The doll's right forearm and hand hold a slapstick and a bell, and swing with the arm up to 5.3 times a second. The datum is the cuff, on the forearm's axis, with the thumb upward.

Behind the cuff a cloth sleeve covers 20 mm and is gathered to 7.2 mm inside. A 1.5 mm arm wire comes along there, 2.5 mm from the axis on the side of the hand's back. At 7 mm behind the cuff it bends across at a 3 mm radius, to stop the hand turning. The slapstick's round 4.5 mm grip crosses the hand 7.5 mm ahead of the cuff and 1 mm toward the hand's back, leaning back 10 degrees. The bell hangs from a staple of 1 mm wire, 2.5 mm ahead of the cuff, 43 degrees from the underside toward the palm, with legs 3.4 mm apart. A fingertip may press on the hand with 2 N. It is seen close up, and 200 are made yearly.

Most of this shape is round, so it is turned in maple, whose fine grain holds small details. The part inside the sleeve is 7 mm across. The hand swells to 11 mm and tapers to 6 mm at the fingertips, 17 mm from the cuff. A flat palm, a thumb notch and three finger grooves are then cut into this mitt.

The wire gets an open groove 1.6 mm wide, so the forearm can be laid on it from the side. A cross mortise takes its hook. The mortise is 4.6 mm long because the wire needs room for its 3 mm bend. It lies near the middle of the depth, where pressing down on the hand strains the wood least: 2 N at 24 mm gives about 1.5 MPa there.

The slapstick's hole is 4.6 mm and goes right through, leaving 0.1 mm for glue. Two 0.8 mm pilots guide the bell's staple past the axis without splitting the wrist.

The part in CadQuery (millimetres):

```python
"""Right forearm. From the cuff, +X runs to the fingertips, +Y up to the thumb, and +Z to the hand's back."""

import cadquery as cq

SIDES = RIGHT, LEFT = -1, 1
GLUE = 0.1  # play in a glued socket, on the diameter
PILOT_D = 0.8
WIRE_D, WIRE_BEND = 1.5, 3  # arms and body frame
HAND_ROLL = {RIGHT: 13, LEFT: 0}
WRIST_D, WRIST_L, FOREARM_L = 7, 2.5, 20  # the last lies in the sleeve
HOOK_AT = 7
HOOK_OFF = 2.5
HAND_D, HAND_L, HAND_BELLY, FINGERTIP_D = 11, 17, 8.5, 6  # a turned mitt with routed fingers
PALM, PALM_FROM = 2.6, 5  # the flat's distance from the axis, toward -Z, and where it begins
THUMB_NOTCH, THUMB_R = [(19, 0.4), (9.5, 1.7), (14, 7)], 1.25
FINGER_CUTS, FINGER_R = [((8, -3.2, 5.6), (18, -2.1, 2.2)), ((8, -1.1, 6.5), (18, -0.6, 3.1)), ((6, 1.1, 6.3), (18, 1, 3.9))], 0.79
BAT_AT = 7.5
BAT_BACK = 10
BAT_OFF = 1
GRIP_D = 4.5
HANGER, HANGER_AT, HANGER_DROP = (1, 2.4, 8), 2.5, 6.2  # a staple under the wrist; its place along the hand, and its crown's centre below the axis
HANGER_ROLL, HANGER_PILOT_L = {RIGHT: 30, LEFT: -8}, 1  # the last: past the wrist's axis


def forearm_profile():
    """The turned spindle, along X."""
    return (
        cq.Workplane("XY")
        .polyline([(HAND_L, FINGERTIP_D / 2), (HAND_L, 0), (-FOREARM_L, 0), (-FOREARM_L, WRIST_D / 2), (WRIST_L, WRIST_D / 2)])
        .threePointArc((HAND_BELLY, HAND_D / 2), (HAND_L, FINGERTIP_D / 2))
        .close()
    )


# the slapstick's socket in the right hand
GRIP = cq.Location((BAT_AT, 0, BAT_OFF), (0, 0, 1), BAT_BACK) * cq.Location((0, 0, 0), (1, 0, 0), -90)
MORTISE = (-HOOK_AT - WIRE_BEND, -HOOK_AT)  # the centres of its ends


def hanger_place(side):
    """In the hand's frame, at the centre of the staple's crown."""
    return (
        cq.Location((HANGER_AT, 0, 0), (1, 0, 0), HAND_ROLL[side] + HANGER_ROLL[side])
        * cq.Location((0, 0, 0), (0, 1, 0), 90)
        * cq.Location((0, -HANGER_DROP, 0))
    )


def hanger_pilots(side):
    """Each along +Z, from beside the crown's centre."""
    return [hanger_place(side) * cq.Location((s * (HANGER[0] + HANGER[1]) / 2, 0, 0), (1, 0, 0), -90) for s in SIDES]


side = RIGHT

part = forearm_profile().revolve(360, (0, 0, 0), (1, 0, 0))

hook_slot = (
    cq.Workplane("XY", origin=((-FOREARM_L - HOOK_AT) / 2, 0, HOOK_OFF - (WIRE_D + GLUE) / 2))
    .slot2D(FOREARM_L - HOOK_AT + WIRE_D + GLUE, WIRE_D + GLUE)
    .extrude(WRIST_D)
)
mortise = (
    cq.Workplane("XY", origin=(sum(MORTISE) / 2, 0, 0))
    .slot2D(WIRE_BEND + WIRE_D + GLUE, WIRE_D + GLUE)
    .extrude(WRIST_D, both=True)
)
palm = cq.Workplane("XY", origin=(PALM_FROM, 0, -PALM - HAND_D)).box(HAND_L, 2 * HAND_D, HAND_D, centered=(False, True, False))
part = part.cut(hook_slot).cut(mortise).cut(palm)

notch = (
    cq.Sketch()
    .polygon([*THUMB_NOTCH, (THUMB_NOTCH[0][0], THUMB_NOTCH[2][1]), THUMB_NOTCH[0]])
    .vertices("<X")
    .fillet(THUMB_R)
    .reset()
)
part = part.cut(cq.Workplane("XY").placeSketch(notch).extrude(HAND_D, both=True))

for start, end in FINGER_CUTS:
    stroke = cq.Vector(end) - cq.Vector(start)
    part = part.cut(cq.Workplane(cq.Plane(origin=start, normal=stroke)).circle(FINGER_R).extrude(stroke.Length))

if side == RIGHT:
    part = part.cut(cq.Workplane(cq.Plane(GRIP)).circle((GRIP_D + GLUE) / 2).extrude(HAND_D, both=True))
else:
    part = part.mirror("XY")

for place in hanger_pilots(side):
    part = part.cut(cq.Workplane(cq.Plane(place)).circle(PILOT_D / 2).extrude(HANGER_DROP + HANGER_PILOT_L))

result = part
```
